- Body of a thin, hand-closed chuck on a 350 mm welding table. It guides three jaws at 120° for pipes and flanges of some tens of kilograms.
- Heights are from the table's face.
- Scroll, turning under the body: 140 mm bore, 268 mm outside, from 9 to 23.
- Jaws: 19.9 mm wide, with a 28 mm wide tongue from 27.02 to 32.98. Their teeth reach down to 19.8. They travel from 10 to 95 mm off the axis.
- A ring below the hub keeps the scroll on: 140 mm recess with its floor at 5.5, three M6 screws on a 120 mm circle, each 30° anticlockwise from a jaw, seen from above.
- Three M8 screws into the table, also on a 120 mm circle, midway between the jaws.
- A 100 mm passage must stay open in the middle.
- Each jaw presses with up to 820 N, as high as 68.
- Spatter and heat; 200 a year.

I cast the body in grey iron, which slides well under steel jaws. At 200 a year a sand pattern pays, since turning this shape from a solid disc would waste most of it.

It is a 300 mm disc whose top face lies at 33, with a hub that centres the scroll and a rim that covers its edge. The jaws' tongues also end at 33, so a plain disc would leave them open above. Three ribs rise to 39 and give each tongue a 6 mm upper lip; the lower lip is 4 mm. Between the ribs the chuck stays thin.

The guides are milled right through from bore to rim, 20 mm wide, with 28.4 mm for the tongue. The hub, 13.5 mm high below them, and a low strip of rim join the three sectors.

The tongue's slot is 6 mm high, which leaves 0.04 mm of play, so the jaws tip little under load. The M8 heads sink into counterbores between the ribs.

The model, in FreeCAD:

```python
"""Chuck body."""

import FreeCAD as App
import Part
from FreeCAD import Vector
import math


def polar(radius, angle, about=(0, 0)):
    return about[0] + radius * math.cos(math.radians(angle)), about[1] + radius * math.sin(math.radians(angle))


def circle_of(radius, count, start=0, about=(0, 0)):
    return [polar(radius, start + k * 360 / count, about) for k in range(count)]


PITCH = {3: 0.5, 4: 0.7, 5: 0.8, 6: 1, 8: 1.25, 10: 1.5, 12: 1.75}
TAP_DRILL = {3: 2.5, 4: 3.3, 5: 4.2, 6: 5, 8: 6.8, 10: 8.5, 12: 10.2}
CLEAR = {3: 3.4, 4: 4.5, 5: 5.5, 6: 6.6, 8: 9, 10: 11}
COUNTERBORE = {4: 8, 5: 10, 6: 11, 8: 14}
TAP_LEAD = 2  # pitches of drilled hole under a blind thread
play = 0.05
chuck_screws = circle_of(60, 3, 60)
chuck_d, chuck_bore, chuck_low, chuck_face, chuck_top = 300, 100, 15, 33, 39
rib_top, rib_foot = 42, 54
chuck_hub = 140
hub_low = 5.5
ring_screws = circle_of(60, 3, 30)
scroll_d = 268
scroll_top = 23
scroll_depth = 3.5
jaw_w = 20
tongue_w = 28
tongue_low = 27
tongue_h = 6

UP, DOWN = Vector(0, 0, 1), Vector(0, 0, -1)


def flat(points):
    """A polygon's face."""
    return Part.Face(Part.makePolygon([*points, points[0]]))


def three(shape):
    """The shape at each of the three jaws."""
    return [shape.rotated(Vector(0, 0, 0), UP, 120 * k) for k in range(3)]


def drill(shape, points, z, direction, d, depth):
    return shape.cut([Part.makeCylinder(d / 2, depth, Vector(x, y, z), direction) for x, y in points])


def tap(shape, points, z, direction, m, depth):
    shape = drill(shape, points, z, direction, m, depth)
    return drill(shape, points, z, direction, TAP_DRILL[m], depth + TAP_LEAD * PITCH[m])


def counterbore(shape, points, z, direction, m, sink, depth):
    shape = drill(shape, points, z, direction, CLEAR[m], depth)
    return drill(shape, points, z, direction, COUNTERBORE[m], sink)


def chuck_blank():
    """A disc with the three ribs on its face, larger than the turned body."""
    rib = flat([
        Vector(0, -rib_foot / 2, chuck_face),
        Vector(0, rib_foot / 2, chuck_face),
        Vector(0, rib_top / 2, chuck_top),
        Vector(0, -rib_top / 2, chuck_top),
    ]).extrude(Vector(chuck_d / 2 + 10, 0, 0))
    return Part.makeCylinder(chuck_d, chuck_face).multiFuse(three(rib)).removeSplitter()


guide_low = scroll_top
guide_floor, chuck_sink, ring_thread = scroll_top - scroll_depth - 0.5, 12, 12
chuck_turned = [
    (chuck_bore / 2, hub_low),
    (chuck_hub / 2 - play - 0.5, hub_low),
    (chuck_hub / 2 - play, hub_low + 0.5),
    (chuck_hub / 2 - play, guide_low),
    (scroll_d / 2 + 0.5, guide_low),
    (scroll_d / 2 + 0.5, chuck_low),
    (chuck_d / 2, chuck_low),
    (chuck_d / 2, chuck_top),
    (chuck_bore / 2, chuck_top),
]

turned = flat([Vector(x, 0, z) for x, z in chuck_turned]).revolve(Vector(0, 0, 0), UP, 360)
p = turned.common(chuck_blank()).removeSplitter()

for width, low, high in ((jaw_w, guide_floor, chuck_top), (tongue_w + 0.4, tongue_low, tongue_low + tongue_h)):
    slot = Part.makeBox(chuck_d / 2, width, high - low, Vector(chuck_d / 3 - chuck_d / 4, -width / 2, low))
    p = p.cut(three(slot))

p = counterbore(p, chuck_screws, chuck_face + 1, DOWN, 8, chuck_sink + 1, chuck_face)
p = tap(p, ring_screws, hub_low, UP, 6, ring_thread)

result = p.removeSplitter()
Part.show(result)
```
